- Encloses the left knee drive of a powered walking suit, keeps fingers out and lets motor heat escape. 50 a year.
- Datum: knee axis; z outward from the housing's inner face, x up the thigh, -y rearward.
- Stands on an arm's rim at z = 3; from 2.25 inside the outline the arm rises to z = 7. Outline: radius 42.5, sides closing at 19° to 36 wide. The arm's face sinks 5 between x = 64 and 85.
- 2.2 mm screws come through the arm at (-38.2, 0) and (31.3, ±29.6). The arm has one pilot hole at x = 78, in a pocket 7.1 across with its floor at z = 2.9. From x = 86 on, the arm itself carries the outer shape.
- Inside: drive 70 across to z = 24.5, then 67 to z = 52.4; a board 52 wide, with its plugs at x = 36.5 to 44, up to z = 39.7; a second board, 26 by 30, at x = 43 to 69, with its plugs up to z = 16. Leads leave the drive's top toward +x.
- A round lid, radius 39.5, sits at z = 52.5. Its four hooks, at 70°, 150°, 210° and 290°, catch an edge at radius 36, z = 43. Its lug, 5 wide and 1 deep, lies at 180°, out to radius 37.8.
- A cable neck 8 wide enters the rear flank at x = 52, z = 3 to 19.
- Knocks of 150 N; rooms up to 35 °C.

Fifty a year won't repay a mould for a shape with inside edges and slots, so the cover is laser-sintered in PA12 with a 2 mm wall. It is printed show face down, where it comes out smoothest, and painted.

The top is a flat ring at z = 52.5 round a 72 mm opening, which clears the 67 mm drive. Below it hangs a 1.5 mm skirt whose lower edge the lid's hooks catch. It spans 270° and is open toward +x, where the leads pass. A notch 5.5 mm wide takes the lug.

Three bosses, 5.6 mm across with 1.7 mm pilots, take the screws from the arm. A fourth screw goes in from outside at x = 78, its head sunk in the sloping tip.

Air enters by eight slots low at the rear and leaves by six on the rear flank above. At 2 mm wide they keep fingers out. The cable's notch is open at the rim, so the cover drops over a cable already in place.

The strips between the slots are 2.8 mm wide. In a plain 2 mm wall, and 30 mm long between the inlets, they would be too weak for a knock: 150 N on the middle of one gives 150 × 30 / 8 = 563 N mm on 1.87 mm³, or 300 MPa, where sintered PA12 bears some 45 MPa. So the wall round both rows of slots grows inward to 4.5 mm, from z = 8 up, with the slots cut right through it, and a bar 8 mm high crosses the inlets at half their height. The thick wall clears the edge of the 52 mm board by 1 mm. Above the inlets it is cut back round the skirt, to leave room for the lid's hooks and let the powder out. The bar spans 36 mm and bears the knock alone: 150 × 36 / 8 = 675 N mm on 27 mm³, or 25 MPa. The inlets' strips are 11 mm long, and narrow to 2.3 mm inside. The thinner wall below and above them lets the ends away from the bar turn, so they see 150 × 11 × 3 / 16 = 309 N mm on 8.3 mm³, or 37 MPa, the most of any strip. The outlets' strips, 16 mm long, see 300 N mm on 9.45 mm³, or 32 MPa. The inlets still open wider than the outlets.

The part in FreeCAD (millimetres):

```python
"""Left knee cover."""

import math
import FreeCAD as App
import Part
from FreeCAD import Vector

KNEE_X = 151
POD_R = 42.5
WALL = 2
CREASE_R = 1.5
DECK_Z, DECK_R = 52.5, 39.5  # the flat that the cap sits on
MOUTH_R, SKIRT_Z = 36, 43  # opening under the cap, and the edge that its hooks catch
CAP_KEY = (37.8, 5, 1)  # a lug under the cap's rim lies in a notch of the deck: outer radius, width, depth
VENT_W, VENT_PITCH, INLETS, OUTLETS = 2, 4.8, (8, 10, 40), (6, 20, 36)  # slots in the rear wall: their count, and their lower and upper Z
VENT_WALL, VENT_WALL_Z, VENT_BAR = 4.5, 8, 8  # against knocks: the wall round the slots, where it begins, and the height of the bar across the inlets
LEDGE = 3  # the cover's rim stands on this much of the arm
PRINT_GAP = 0.25
COVER_SCREW_R = 38.2
COVER_SCREW_RUN = 20
COVER_BOSS_D = 5.6
COVER_BOSS_TOP = 18
TIP_BOSS_D = 6.6
SMALL_PILOT = 1.7
SMALL_CLEAR = 2.6
SMALL_HEAD = 4.7
SLEEVE_X, SLEEVE_W, SLEEVE_TOP = 52, 8, 19  # cable entry in the rear flank
ARM_W, ARM_T = 36, 7
CUFF_X = 146
KNEE_ARM = 138
KNEE_POD = dict(length=KNEE_ARM, flank=(19, 50), tip=86, tip_screw=78, tip_head=7,
                crown=[(DECK_R, DECK_Z), (64, 20, 50), (92, 6, 45), (KNEE_ARM + 5, 2)],
                back=[(0, 0), (64, 0, 20), (85, CUFF_X - KNEE_X, 16), (KNEE_ARM + 5, CUFF_X - KNEE_X)])
ORIGIN, UP = Vector(0, 0, 0), Vector(0, 0, 1)


def sin(degrees):
    return math.sin(math.radians(degrees))


def cos(degrees):
    return math.cos(math.radians(degrees))


def tan(degrees):
    return math.tan(math.radians(degrees))


def polar(radius, angle, z=0):
    return Vector(radius * cos(angle), radius * sin(angle), z)


def leftward(way):
    return Vector(-way.y, way.x, 0)


def legs_of(corners):
    points = [Vector(c[0], c[1], 0) for c in corners]
    return points, [(b - a).normalize() for a, b in zip(points, points[1:])]


def beside(corners, by):
    """The same course moved to its left."""
    points, ways = legs_of(corners)
    first = points[0] + leftward(ways[0]) * by
    last = points[-1] + leftward(ways[-1]) * by
    moved = [(first.x, first.y)]
    for k, (u, v) in enumerate(zip(ways, ways[1:]), 1):
        turn = u.cross(v).z
        p = points[k] + (v - u) * (by / turn)
        moved.append((p.x, p.y, max(corners[k][2] - math.copysign(1, turn) * by, 0) if corners[k][2] else 0))
    return moved + [(last.x, last.y)]


def stretches(corners):
    """The straights and bends of a course, as (start, way, length, angle, radius); a bend to the left is positive."""
    points, ways = legs_of(corners)
    found, here = [], points[0]
    for k, (u, v) in enumerate(zip(ways, ways[1:]), 1):
        radius, angle = corners[k][2], math.degrees(math.atan2(u.cross(v).z, u.dot(v)))
        cut = radius * tan(abs(angle) / 2)
        straight = (points[k] - here).dot(u) - cut
        assert straight > -1e-6, f"the bend at {corners[k]} has no room"
        start, way = here + u * straight, u
        if straight > 1e-6:
            found.append((here, u, straight, 0, 0))
        elif found and abs(found[-1][4] - radius) < 1e-6 and found[-1][3] * angle > 0:
            start, way, _, before, _ = found.pop()
            angle += before
        if radius:
            found.append((start, way, radius * math.radians(abs(angle)), angle, radius))
        here = points[k] + v * cut
    return found + [(here, ways[-1], (points[-1] - here).Length, 0, 0)]


def along(stretch, share):
    """Point at that share of a stretch."""
    start, way, length, angle, radius = stretch
    if not angle:
        return start + way * (length * share)
    inward = leftward(way) * math.copysign(radius, angle)
    return start + inward - App.Rotation(UP, angle * share).multVec(inward)


def edges_of(corners):
    return [Part.Arc(*(along(s, t) for t in (0, 0.5, 1))).toShape() if s[3] else Part.makeLine(s[0], along(s, 1)) for s in stretches(corners)]


def between(one, other=None):
    """The face between two courses that run the same way, or inside one that a straight closes."""
    other = other or [one[0], one[-1]]
    start, end = [[Part.makeLine(Vector(*a[:2], 0), Vector(*b[:2], 0))] if a[:2] != b[:2] else []
                  for a, b in ((other[0], one[0]), (one[-1], other[-1]))]
    return Part.Face(Part.Wire(edges_of(one) + end + edges_of(other[::-1]) + start))


def teardrop(radius, flank, length):
    """Plan of a round end that narrows to an arm along +X."""
    angle, blend = flank
    neck = (radius / cos(angle) - ARM_W / 2) / tan(angle)
    half = [(length, ARM_W / 2), (neck, ARM_W / 2, blend), (radius * tan(angle / 2), radius, radius), (-radius, radius, radius)]
    return half + [(c[0], -c[1], *c[2:]) for c in reversed(half)]


def height(course, x):
    """Height of a side profile at x."""
    upright = Part.makeLine(Vector(x, -100, 0), Vector(x, 100, 0))
    return upright.distToShape(Part.Wire(edges_of(course)))[1][0][0].y


def spun(upper, lower):
    """All that lies between two side profiles, round the joint's axis."""
    side = between(upper, lower).rotated(ORIGIN, Vector(0, 1, 1), 180)  # X to -X, Y to Z
    return side.revolve(ORIGIN, UP, 360)


def prism(plan, low=-60, high=70):
    return between(plan).translated(Vector(0, 0, low)).extrude(Vector(0, 0, high - low))


def pod_plan(pod, inset=0):
    return beside(teardrop(POD_R, pod["flank"], pod["length"]), inset)


def is_upright(face):
    u0, u1, v0, v1 = face.ParameterRange
    return abs(face.normalAt((u0 + u1) / 2, (v0 + v1) / 2).z) < 1e-6


def pod_skin(pod, floor):
    """The outer shape of a housing with its arm, above the side profile floor."""
    crown = [(0, DECK_Z), (*pod["crown"][0], 0), *pod["crown"][1:]]
    skin = prism(pod_plan(pod)).common(spun(crown, floor))
    flanks = [f for f in skin.Faces if is_upright(f) and f.CenterOfMass.x < pod["length"] - 1]
    tops = [f for f in skin.Faces if not is_upright(f) and f.CenterOfMass.z > LEDGE + 0.1]  # the floor is nowhere above LEDGE
    rim = [e for f in flanks for e in f.Edges if any(e.isSame(o) for t in tops for o in t.Edges)]
    return skin.makeFillet(CREASE_R, rim)


def sleeve_place(pod, rear):
    """The cable entry on the outer face of the rear flank; X runs along the wall, Y through it."""
    angle = pod["flank"][0]
    return App.Placement(Vector(SLEEVE_X, rear * (POD_R / cos(angle) - SLEEVE_X * tan(angle)), 0), App.Rotation(UP, -rear * angle))


def tip_floor(pod):
    """Height of the foot of the boss under the cover's tip."""
    return round(height(beside(pod["back"], ARM_T), pod["tip_screw"]) - 1, 1)


def tip_screw_hole(pod):
    """Room for the head, the clear hole, and the pilot beyond it."""
    seat = Vector(pod["tip_screw"], 0, tip_floor(pod) + pod["tip_head"])
    down = Vector(0, 0, -1)
    head = Part.makeCylinder(SMALL_HEAD / 2, ARM_T, seat)
    clear = Part.makeCylinder(SMALL_CLEAR / 2, pod["tip_head"], seat, down)
    pilot = Part.makeCylinder(SMALL_PILOT / 2, 2 * pod["tip_head"] + 3.5, seat, down)
    return head.multiFuse([clear, pilot])


def cover_boss_places(pod):
    flank = polar(COVER_SCREW_R, 90 - pod["flank"][0]) + polar(COVER_SCREW_RUN, -pod["flank"][0])
    return [polar(COVER_SCREW_R, 180), flank, Vector(flank.x, -flank.y, 0)]


pod = KNEE_POD
rear = -1

crown = [(0, DECK_Z), (*pod["crown"][0], 0), *pod["crown"][1:]]
base = [(0, -40), (pod["length"], -40)]
flank = App.Placement(polar(POD_R, rear * (90 - pod["flank"][0])), App.Rotation(UP, -rear * pod["flank"][0]))

# it thickens the rear wall inward, from beside the round end's boss to just past the last outlet
vent_wall = prism(pod_plan(pod, WALL / 2), VENT_WALL_Z)
vent_wall = vent_wall.common(Part.makeBox(100, 100, 200, Vector(40 - 100, rear * 55 - 50, -100)))
vent_wall = vent_wall.cut(prism(pod_plan(pod, VENT_WALL)))
vent_wall = vent_wall.common(spun(beside(crown, -WALL / 2), base))
vent_wall = vent_wall.cut(spun([(0, 60), (MOUTH_R + 4, 60)], [(0, SKIRT_Z - 4.5), (MOUTH_R, SKIRT_Z - 4.5, 0), (MOUTH_R + 4, SKIRT_Z - 0.5)]))  # room round the skirt and the cap's hooks

shell = pod_skin(pod, beside(pod["back"], LEDGE))
shell = shell.cut(spun(beside(crown, -WALL), base).common(prism(pod_plan(pod, WALL))))
shell = shell.fuse(vent_wall)  # before the bosses, whose pilots are cut through it
shell = shell.cut(Part.makeBox(100, 100, 100, Vector(pod["tip"] - PRINT_GAP, -50, -50)))

# skirt for the cap's hooks, open toward the leads
skirt = Part.makeCylinder(MOUTH_R + 1.5, DECK_Z - 1 - SKIRT_Z, Vector(0, 0, SKIRT_Z), UP, 270).rotated(ORIGIN, UP, 45)
shell = shell.fuse(skirt)
shell = shell.cut(Part.makeCylinder(MOUTH_R, 20, Vector(0, 0, SKIRT_Z - 10)))
shell = shell.cut(Part.makeCone(MOUTH_R, MOUTH_R + 0.6, 0.6, Vector(0, 0, DECK_Z - 0.6)).rotated(ORIGIN, UP, 180))  # the seam falls in the notch

boss_feet = [p + Vector(0, 0, ARM_T) for p in cover_boss_places(pod)]
shell = shell.fuse([Part.makeCylinder(COVER_BOSS_D / 2, COVER_BOSS_TOP - ARM_T, p) for p in boss_feet])
shell = shell.cut([Part.makeCylinder(SMALL_PILOT / 2, COVER_BOSS_TOP - ARM_T, p) for p in boss_feet])

tip_boss = Part.makeCylinder(TIP_BOSS_D / 2, 20, Vector(pod["tip_screw"], 0, tip_floor(pod)))
shell = shell.fuse(tip_boss.common(spun(beside(crown, -WALL / 2), base)))
shell = shell.cut(tip_screw_hole(pod))

# notch for the cap's lug
key_r, key_w, key_h = CAP_KEY[0] + PRINT_GAP, CAP_KEY[1] + 2 * PRINT_GAP, CAP_KEY[2] + PRINT_GAP
shell = shell.cut(Part.makeBox(key_r, key_w, key_h, Vector(-key_r, -key_w / 2, DECK_Z - key_h)))

# air comes in low at the rear, below and above the bar
inlets = []
for k in range(INLETS[0]):
    for z in (INLETS[1], (INLETS[1] + INLETS[2] + VENT_BAR) / 2):
        slot = Part.makeBox(3 * VENT_WALL, VENT_W, (INLETS[2] - INLETS[1] - VENT_BAR) / 2, Vector(POD_R - 1.5 * VENT_WALL, -VENT_W / 2, z))
        inlets.append(slot.rotated(ORIGIN, UP, rear * (165 - math.degrees(k * VENT_PITCH / POD_R))))
shell = shell.cut(inlets)

# and leaves by the rear flank
outlets = []
for k in range(OUTLETS[0]):
    slot = Part.makeBox(VENT_W, 3 * VENT_WALL, OUTLETS[2] - OUTLETS[1], Vector(k * VENT_PITCH - VENT_W / 2, -1.5 * VENT_WALL, OUTLETS[1]))
    outlets.append(slot.transformed(flank.toMatrix()))
shell = shell.cut(outlets)

sleeve = Part.makeBox(SLEEVE_W, 3 * WALL, 2 * SLEEVE_TOP, Vector(-SLEEVE_W / 2, -1.5 * WALL, -SLEEVE_TOP))
shell = shell.cut(sleeve.transformed(sleeve_place(pod, rear).toMatrix()))

result = shell.removeSplitter()
Part.show(result)
```
